Thirty plates a year, each to carry 3 kg of electronics in a robot's tower, so that everything can be wired on the bench and fitted as one.

x runs from the tower's centre, z from the floor. The plate lies behind 20 mm bars with M4 slots at z = 417, 740 and 962. The masts begin at x = ±138.

Each unit has two M4 screws, above and below its centre, driven from behind: computer (−50, 1045 ± 56), router (70, 1045 ± 46), converter (75, 815 ± 43.5), pump (−80, 815 ± 51), valve (−33, 815 ± 36), trap (5, 815 ± 36), drivers (85 and 20, 650 ± 61), relay (−100, 640 ± 81), contactors (−68 and −32, 650 ± 41), fuse blocks (−60 and 55, 520 ± 33.5). A board takes M3 at (−80 and 60, 914 ± 33) and (−10, 914 ± 9).

Cables cross at (75, 439), (104, 439), (−50, 452), (129, 850) and (124, 1006).

Once the plate is on its bars, loose nuts in front of it are hard to reach. So I use self-clinching nuts: 26 holes of 5.4 mm for the units and six of 4.2 for the board. All the nuts fall between the bars, so the plate lies flat.

Laser-cut 5052, 1.9 mm thick, is enough for 3 kg spread over three bars, and thick enough for the nuts to grip.

The plate is 240 wide and runs from z = 407 to 1,115. Its edge at x = 120 lets the cables at 124 and 129 pass, but the nearer ones, up to 5 mm thick, by only 1 mm, so that edge must be deburred. The lower corner beyond x = 35 is cut away up to 470, for the two leads at z = 439. A slot of 30 × 14 at (−50, 452) takes a grommet for the others.

Six 4.5 mm holes fix it: at x = ±110 on the upper two bars, and at −110 and 20 on the lowest, short of the notch. Between the two screws at z = 740 the plate stays whole: no cable crosses there, and the bar would cover all but the lowest 5 mm of a 160 × 20 opening at z = 735.

The model, in CadQuery:

```python
"""Mounting plate. Drawn flat, as seen from the front."""

import cadquery as cq

SIDES = (1, -1)  # left and right, as the robot faces
SHEET = 1.9
CLEAR = {2: 2.4, 2.5: 2.9, 3: 3.4, 4: 4.5, 5: 5.5, 6: 6.6, 8: 9}
CLINCH = {3: (4.2, 6.3, 1.5), 4: (5.4, 7.9, 2)}  # hole, body and height of a self-clinching nut
GROMMET_SLOT = (30, 14)
BAR = 20
LEDGE_Z = 407
TOWER_BARS = (740, 962)
LIMIT_PORT = (-50, 452)
UNITS = {"Vision computer": (-50, 1045, 130, 100, 55, 650), "Router": (70, 1045, 75, 80, 25, 130),
         "Converter": (75, 815, 60, 75, 30, 220), "Vacuum pump": (-80, 815, 45, 90, 50, 280), "Vacuum valve": (-33, 815, 40, 60, 35, 110), "Water trap": (5, 815, 24, 60, 30, 35),
         "Lift driver": (85, 650, 55, 110, 55, 250), "Travel driver": (20, 650, 55, 110, 55, 300), "Safety relay": (-100, 640, 23, 150, 60, 230),
         "Contactor": (-68, 650, 30, 70, 55, 190), "Fuse block": (-60, 520, 90, 55, 35, 180)}
UNITS |= {f"{name} 2": (x, *UNITS[name][1:]) for name, x in (("Contactor", -32), ("Fuse block", 55))}
MOUNT_SCREWS = [*((s * 110, z) for s in SIDES for z in TOWER_BARS), (-110, LEDGE_Z + BAR / 2), (20, LEDGE_Z + BAR / 2)]
CONTROL_AT = (-10, 914)
CONTROL_HOLES = [(x, t * y) for x, y in ((-70, 33), (0, 9), (70, 33)) for t in SIDES]


def unit_screws(name):
    return [(0, s * (UNITS[name][3] / 2 + 6)) for s in SIDES]


result = (
    cq.Workplane("XY")
    .polyline([(-120, LEDGE_Z), (35, LEDGE_Z), (35, 470), (120, 470), (120, 1115), (-120, 1115)])
    .close()
    .extrude(SHEET)
    .edges("|Z")
    .fillet(5)
    .faces(">Z")
    .workplane(origin=(0, 0, 0))
    .pushPoints([LIMIT_PORT])
    .slot2D(*GROMMET_SLOT)
    .cutThruAll()
    .pushPoints(MOUNT_SCREWS)
    .hole(CLEAR[4])
    .pushPoints([(UNITS[name][0] + x, UNITS[name][1] + z) for name in UNITS for x, z in unit_screws(name)])
    .hole(CLINCH[4][0])
    .pushPoints([(CONTROL_AT[0] + x, CONTROL_AT[1] + z) for x, z in CONTROL_HOLES])
    .hole(CLINCH[3][0])
)
```
